- Closes the rotor of a small outer-rotor motor and ties its steel ring to its shaft.
- Heights are from the motor's mounting face, at the far end.
- Shaft: 4.014 mm diameter, entering at 10.5 mm, with a 4.6 x 0.5 mm head on the outer side.
- Ring: steel, 26 mm bore, 27.94 mm outside, ending at 12.3 mm.
- Magnets: 14 inside the ring, evenly spaced, each 4.06 mm wide and 1.6 mm thick, their ends at 10.5 mm. They need locating while they are bonded.
- Bearing: its inner ring ends at 10.5 mm, 5.2 mm across. Its outer ring must not be touched.
- Coils: up to 11.55 mm high, between 6.5 and 9.9 mm from the axis.
- Wires cross above 15.5 mm.
- Landing: 0.58 N m of tilt between shaft and ring, and a 12.3 N pull.
- From -10 to 40 °C; 3,000 a year.

Two press fits carry the load, so the cap is turned from aluminium 6061-T6. The spigot is 26.04 mm, 0.04 mm over the ring's bore. Cooling by 30 K to -10 °C shrinks the aluminium only about 0.009 mm more than the steel, so the fit stays tight.

The hub's 4 mm bore grips the shaft over about 3.1 mm, between the lead-in chamfers. A 4.8 mm recess sinks the shaft's head, which bears on the hub when the motor is pulled. A 5.2 mm land meets only the bearing's inner ring, and the hub beyond it stands 0.5 mm back.

The web is 1.8 mm thick and the whole cap ends at 15 mm, below the wires. That leaves 1.65 mm over the coils.

The spigot's last millimetre is milled into a comb with 14 gaps of 4.15 mm. Each takes a magnet with 0.09 mm of play, so no separate spacing jig is needed. Four M2 holes on a 12 mm circle go through the web.

The part in CadQuery (millimetres):

```python
"""Rotor cap."""

import math
import cadquery as cq

M2 = 2
MOTOR_D, MOTOR_L, BOND = 28, 15, 0.06  # BOND: play of a bonded seat
CAN_D = MOTOR_D - BOND
CAP_Z = 12.3
CAP_PCD = 12
TUBE_TOP = 10.5
BEARING_BORE = 4
BEARING_LAND = 5.2
RING_BORE = 26
POLES = 14
MAGNET_T = 1.6
CAP_WEB, CAP_RECESS_D, HUB_D, HUB_LAND_H = 1.8, 24, 9, 0.5
SPIGOT_D, COMB_H, COMB_GAP = RING_BORE + 0.04, 1, 4.15  # pressed into the flux ring; its teeth space the magnets
SHAFT_SEAT_Z = 13.9
CAP_BORE = 4.8
CAP_LEAD_IN = 0.1
EDGE_BREAK = 0.3


def bolt_circle(pcd, start=45):
    return [(pcd / 2 * math.cos(math.radians(a)), pcd / 2 * math.sin(math.radians(a))) for a in range(start, 360, 90)]


def turned(*profile):
    """A ring about z from (diameter, z) corners."""
    return cq.Workplane("XZ").polyline([(d / 2, z) for d, z in profile]).close().revolve(360, (0, 0), (0, 1))


c, web, comb = EDGE_BREAK, MOTOR_L - CAP_WEB, TUBE_TOP - COMB_H
cap = turned((CAP_BORE, MOTOR_L), (CAP_BORE, SHAFT_SEAT_Z), (BEARING_BORE + 2 * CAP_LEAD_IN, SHAFT_SEAT_Z), (BEARING_BORE, SHAFT_SEAT_Z - CAP_LEAD_IN),
             (BEARING_BORE, TUBE_TOP), (BEARING_LAND, TUBE_TOP), (BEARING_LAND, TUBE_TOP + HUB_LAND_H), (HUB_D, TUBE_TOP + HUB_LAND_H), (HUB_D, web),
             (CAP_RECESS_D, web), (CAP_RECESS_D, comb), (SPIGOT_D - 2 * c, comb), (SPIGOT_D, comb + c), (SPIGOT_D, CAP_Z),
             (CAN_D - c, CAP_Z), (CAN_D, CAP_Z + c / 2), (CAN_D, MOTOR_L - c), (CAN_D - 2 * c, MOTOR_L))

# a seat for each magnet
seats = (
    cq.Workplane("XY", origin=(0, 0, comb))
    .polarArray(RING_BORE / 2, 0, 360, POLES)
    .rect(3 * MAGNET_T, COMB_GAP)
    .extrude(COMB_H)
)
screw_holes = (
    cq.Workplane("XY", origin=(0, 0, web))
    .pushPoints(bolt_circle(CAP_PCD, 0))
    .circle(M2 / 2)
    .extrude(CAP_WEB)
)

result = cap.cut(seats).cut(screw_holes)
```
